Background: the last segment of a prosthetic ring finger bends by a tendon and straightens by a spring. Datum: middle joint axis along x, z to the tip, palm at -y.

- Reach: 47 mm to the tip, slightly curled toward the palm.
- Joint: 3 mm pin, 16 mm long, through the inner segment's tongue, which is 10 mm wide with a 6.1 mm radius. A slot for the rope's guide parts the tongue at x = -0.7; it is 2.5 mm wide, with a 7.2 mm radius about the axis. Travel 0 to 90°; the tongue's shoulder, 1 mm below the axis at the back, stops it at straight.
- Tendon: 0.8 mm rope at x = -0.7, which must act at a lever of at least 6.4 mm without sliding. It ends in an eye, 3.8 mm across and 1.2 mm thick, on a 2 mm pin.
- The spring's straight leg, 6.5 mm long, pushes backward 5.8 mm behind the axis.
- A film sensor, 7.6 mm across with a 5 mm wide tail, lies under a soft pad. Its plug must pass through a 4.2 mm opening to the joint.
- Load: 25 N on the pad, 38 mm from the axis.
- Yearly quantity: 150.

With 25 N on the pad, the tendon pulls with 25 x 38 / 6.4 = 148 N. Nylon carries that if the rope's end is held close on both sides, so the segment is printed in PA12 and its pin holes reamed.

- A grooved sheave is part of the segment. The rope lies on it at a 6.4 mm lever for the first 60° or so of bending, then lifts off, and the lever grows.
- The eye's pin lies 9.2 mm beyond the joint, between two lugs that reach close to the eye and keep the pin from bending.
- Two cheeks of 3.2 mm leave a mouth 10.6 mm wide for the 10 mm tongue. The mouth's back wall takes the spring's leg.
- The tip is tilted by 25° and has a flat seat for sensor and pad. A 5 mm deep well takes the sensor's tail.
- A 4.2 mm duct leads from the well to the mouth. Sheave and web leave only 3.6 mm beside the flat cheek, 0.6 mm too little for the plug, so a groove 4.3 mm across and 0.75 mm deep carries the duct on down the cheek to the joint. The way is then at least 4.2 mm wide throughout, and the sensor is ordered with its plug on. The lead comes to lie in the 2.3 mm between lug and cheek.
- The duct takes a corner off that lug and off the web behind the eye, but leaves the lug 1.4 mm round the pin's hole. The groove leaves 2 mm of cheek beside the joint and about 1 mm of wall at its upper end.

The part in CadQuery (millimetres):

```python
"""Ring outer segment."""

import math
import cadquery as cq

FAR = 150  # beyond any piece
GAP = 0.4  # between printed faces that move
OUTER, CURL = 47, 14.5
TONGUE_R = 6.1
TONGUE_STOP = -1
CHEEK_HALF, CHEEK_R, MOUTH_HALF, MOUTH_TOP = 8.5, 8.2, 5.3, 11.8
TIP_R, TIP_HALF, TIP_TILT, TIP_SEAM, CREST = 6.5, 6.7, 25, 0.5, 0.6
PAD_SEAT, PAD_START, PAD_KNEE, PAD_CAP, PAD_CORNER = -3.6, -17.5, 3.4, (5, 7.4), 2.4
OUTER_ANCHOR = (-1.2, 9.2)
TENDON_D = 0.8
TENDON_X = -0.7
SHEAVE_R = 6.4
SHEAVE_HALF = 1
SHEAVE_GROOVE = 0.9
EYE_D = 3.8
WIRE_LANE = (-5, -3)
WIRE_BORE = 4.2
SPRING_WIRE = 0.6
SPRING_R = 5.5
SPRING_LEGS = (6, 6.5)
SENSOR_W = 5
SENSOR_Z = -1.3
WELL_Y = (-13, -7)
FINGER_WELL = 5
PIN_D = 3
PIN_LENGTH = 16
PIN_HEAD = 5.4
CROSS_HOLE = 1.94
CROSS_HEAD = 4.5
CROSS_SEAT = 7.6
SLIDE_PLAY = 0.2


def tilted(x, y, z, angle):
    """A frame at a point, turned about the x axis."""
    return cq.Location(cq.Vector(x, y, z), cq.Vector(1, 0, 0), angle)


TIP = tilted(0, -CURL, OUTER - TIP_R, TIP_TILT)
FINGER_SENSOR = tilted(0, PAD_SEAT, SENSOR_Z, 90)


def spot(frame, point):
    """A point of a frame, in the frame above."""
    return cq.Vector((frame * cq.Location(cq.Vector(point))).toTuple()[0])


def polar(radius, angle):
    return radius * math.cos(math.radians(angle)), radius * math.sin(math.radians(angle))


def both(half, middle=0):
    return middle - half, middle + half


def block(x, y, z):
    """A box between two values on each axis."""
    return cq.Workplane("XY", origin=(x[0], y[0], z[0])).box(x[1] - x[0], y[1] - y[0], z[1] - z[0], centered=False)


def oval(z, half, front, back, fullness, count=16):
    """Points round a section; a fullness of 2 is an ellipse, of 6 nearly a rectangle."""
    points = []
    for k in range(count):
        c, s = polar(1, 90 + 360 * k / count)
        r = (abs(c) ** fullness + abs(s) ** fullness) ** (-1 / fullness)
        points.append(cq.Vector(half * r * c, (back if s > 0 else front) * r * s, z))
    return points


def crested(points):
    """A finger's section with the ridge that runs along its back."""
    return [points[0] + (points[0] - points[len(points) // 2]).normalized() * CREST, *points[1:]]


def even(rows, count):
    """Rows at even steps, on curves through the given ones that never overshoot them."""
    steps = [math.hypot(b[0] - a[0], max(abs(v - u) for u, v in zip(a[1:], b[1:]))) for a, b in zip(rows, rows[1:])]
    rates = [[(v - u) / h for u, v in zip(a, b)] for a, b, h in zip(rows, rows[1:], steps)]
    slopes = [rates[0], *([2 * p * q / (p + q) if p * q > 0 else 0 for p, q in zip(a, b)] for a, b in zip(rates, rates[1:])), rates[-1]]
    out = []
    for i in range(count):
        s, k = i * sum(steps) / (count - 1), 0
        while k < len(steps) - 1 and s > steps[k]:
            s, k = s - steps[k], k + 1
        t, h = s / steps[k], steps[k]
        out.append([(1 + 2 * t) * (1 - t) ** 2 * a + t * (1 - t) ** 2 * h * p + t * t * (3 - 2 * t) * b + t * t * (t - 1) * h * q
                    for a, b, p, q in zip(rows[k], rows[k + 1], slopes[k], slopes[k + 1])])
    return out


def skin(rings):
    """A smooth solid through rings of points."""
    return cq.Solid.makeLoft([
        cq.Wire.assembleEdges([cq.Edge.makeSpline(ring, periodic=True, parameters=list(range(len(ring) + 1)))])
        for ring in rings
    ])


def outer_body():
    """Upright at the middle joint, then curled toward the palm; all four tips are alike."""
    waist = spot(TIP, (0, 0, PAD_START))
    rows = [
        (-2 * CHEEK_R, 0, 0, CHEEK_HALF - 0.5, -7.6, 9.6, 3),
        (0, 0, 0, CHEEK_HALF, -7.8, 10, 3),
        (waist.z / 2, waist.y / 4, 0.4 * TIP_TILT, 8, -8.1, 9, 2.7),
    ]
    for z, half, depth, n in ((PAD_START, 7.1, 7.3, 2.4), (-10, 6.95, 7.1, 2.3), (-3, 6.8, 6.7, 2.2)):
        middle = spot(TIP, (0, 0, z))
        rows.append((middle.z, middle.y, TIP_TILT, half, -depth, depth - CREST / 2, n))
    rings = [
        [spot(tilted(0, y, z, tilt), p) for p in crested(oval(0, half, -front, back, n))]
        for z, y, tilt, half, front, back, n in even(rows, 16)
    ]
    for angle in (0, 22, 42, 58, 72, 83):
        r, z = polar(TIP_R, angle)
        rings.append([spot(TIP, p) for p in oval(z, r * TIP_HALF / TIP_R, r, r, 2.1)])
    return cq.Workplane(obj=skin(rings))


def pad_pocket():
    """All that lies in front of the seat of a finger pad, in the frame of the tip; the pad caps the tip, which is what meets the thumb."""
    pocket = (
        cq.Workplane("YZ", origin=(-14, 0, 0))
        .polyline([(-14, PAD_START - 1.5), (PAD_SEAT, PAD_START), (PAD_SEAT, PAD_KNEE), PAD_CAP, (PAD_CAP[0], 14), (-14, 14)])
        .close()
        .extrude(28)
    )
    for z, radius in ((PAD_START, PAD_CORNER), (PAD_KNEE, 0.8)):
        pocket = pocket.edges(cq.selectors.NearestToPointSelector((0, PAD_SEAT, z))).fillet(radius)
    return pocket


# round cheeks
cheeks = (
    cq.Workplane("YZ")
    .circle(CHEEK_R)
    .extrude(CHEEK_HALF + 2, both=True)
    .union(block(both(CHEEK_HALF + 2), both(FAR), (TONGUE_STOP, FAR)))
)
segment = outer_body().intersect(cheeks)

# the mouth; the spring's leg bears on its back wall
leg_y = SPRING_R + SPRING_WIRE / 2
mouth_r = TONGUE_R + GAP
leg_angle = math.degrees(math.acos(leg_y / mouth_r))
mouth = (
    cq.Workplane("YZ", origin=(-MOUTH_HALF, 0, 0))
    .moveTo(-20, -20)
    .lineTo(20, -20)
    .lineTo(20, TONGUE_STOP)
    .lineTo(mouth_r, TONGUE_STOP)
    .lineTo(mouth_r, 0)
    .threePointArc(polar(mouth_r, leg_angle / 2), polar(mouth_r, leg_angle))
    .lineTo(leg_y, SPRING_LEGS[1] + GAP)
    .lineTo(leg_y - 1.3, MOUTH_TOP)
    .lineTo(-20, MOUTH_TOP)
    .close()
    .extrude(2 * MOUTH_HALF)
)
segment = segment.cut(mouth).cut(pad_pocket().val().moved(TIP))

# the seam across the back of the tip
seam = (
    cq.Workplane("XY", origin=(0, 0, -1))
    .polyline([(0, 0), (12, 2), (12, 12), (-12, 12), (-12, 2)])
    .close()
    .extrude(TIP_SEAM)
    .cut(cq.Workplane("XY").circle(TIP_R - 0.2).extrude(2, both=True))
)
segment = segment.cut(seam.val().moved(TIP))

# the force sensor lies on the flat seat of its pad, with its tabs in this well
well = block(both(SENSOR_W / 2 + 0.2), WELL_Y, (-FINGER_WELL, 1))
segment = segment.cut(well.val().moved(TIP * FINGER_SENSOR))

# the tendon winds on and off the sheave without sliding
groove_y = SHEAVE_R - TENDON_D / 2
groove_half = math.sqrt(SHEAVE_GROOVE**2 - (groove_y + SHEAVE_GROOVE - SHEAVE_R) ** 2)
sheave = (
    cq.Workplane("XY", origin=(TENDON_X, 0, 0))
    .moveTo(-SHEAVE_HALF, 0)
    .lineTo(SHEAVE_HALF, 0)
    .lineTo(SHEAVE_HALF, SHEAVE_R)
    .lineTo(groove_half, SHEAVE_R)
    .threePointArc((0, groove_y), (-groove_half, SHEAVE_R))
    .lineTo(-SHEAVE_HALF, SHEAVE_R)
    .close()
    .revolve(360, (0, 0), (1, 0))
)
web = block(
    both(SHEAVE_HALF, TENDON_X),
    (OUTER_ANCHOR[0] + EYE_D / 2 + SLIDE_PLAY, SHEAVE_R + 0.3),
    (TONGUE_STOP + GAP, MOUTH_TOP + GAP),
)
segment = segment.union(sheave).union(web)

# two lugs carry the anchor pin close beside the tendon's eye
for side, reach in ((1, MOUTH_HALF), (-1, WIRE_LANE[1])):
    lug = (
        cq.Workplane("YZ", origin=(reach, 0, 0))
        .center(OUTER_ANCHOR[0], OUTER_ANCHOR[1] + 1)
        .slot2D(2 + EYE_D + 1, EYE_D + 1, 90)
        .extrude(TENDON_X + side * SHEAVE_HALF - reach)
    )
    segment = segment.union(lug)

# the duct from the sensor's well to the mouth; the sensor's plug passes it, and then between sheave and cheek
# bored after lugs and web, so that neither stands in it
top = spot(TIP * FINGER_SENSOR, (-0.3, WELL_Y[0] + 1.5, WIRE_BORE / 2 + 0.2 - FINGER_WELL))
bottom = cq.Vector(TENDON_X - SHEAVE_HALF - WIRE_BORE / 2 - 0.1, 3.4, MOUTH_TOP - 1.4)
segment = segment.cut(cq.Solid.makeCylinder(WIRE_BORE / 2, (bottom - top).Length, top, bottom - top))

# a groove down the cheek lets the plug past web and sheave
groove = (
    cq.Workplane("XY", origin=(bottom.x, bottom.y, -FAR))
    .circle((WIRE_BORE + 0.1) / 2)
    .extrude(FAR + MOUTH_TOP + GAP)
)
segment = segment.cut(groove)

# the bore of a hinge pin, with a recess for its head and one for its screw
segment = segment.cut(cq.Workplane("YZ", origin=(-FAR, 0, 0)).circle(PIN_D / 2).extrude(2 * FAR))
for side in (1, -1):
    recess = cq.Workplane("YZ", origin=(side * PIN_LENGTH / 2, 0, 0)).circle((PIN_HEAD + 0.3) / 2).extrude(side * FAR)
    segment = segment.cut(recess)

# the seat of the cross pin
segment = segment.cut(cq.Workplane("YZ", origin=(-FAR, *OUTER_ANCHOR)).circle(CROSS_HOLE / 2).extrude(2 * FAR))
segment = segment.cut(cq.Workplane("YZ", origin=(CROSS_SEAT, *OUTER_ANCHOR)).circle((CROSS_HEAD + 0.3) / 2).extrude(FAR))

result = segment
```
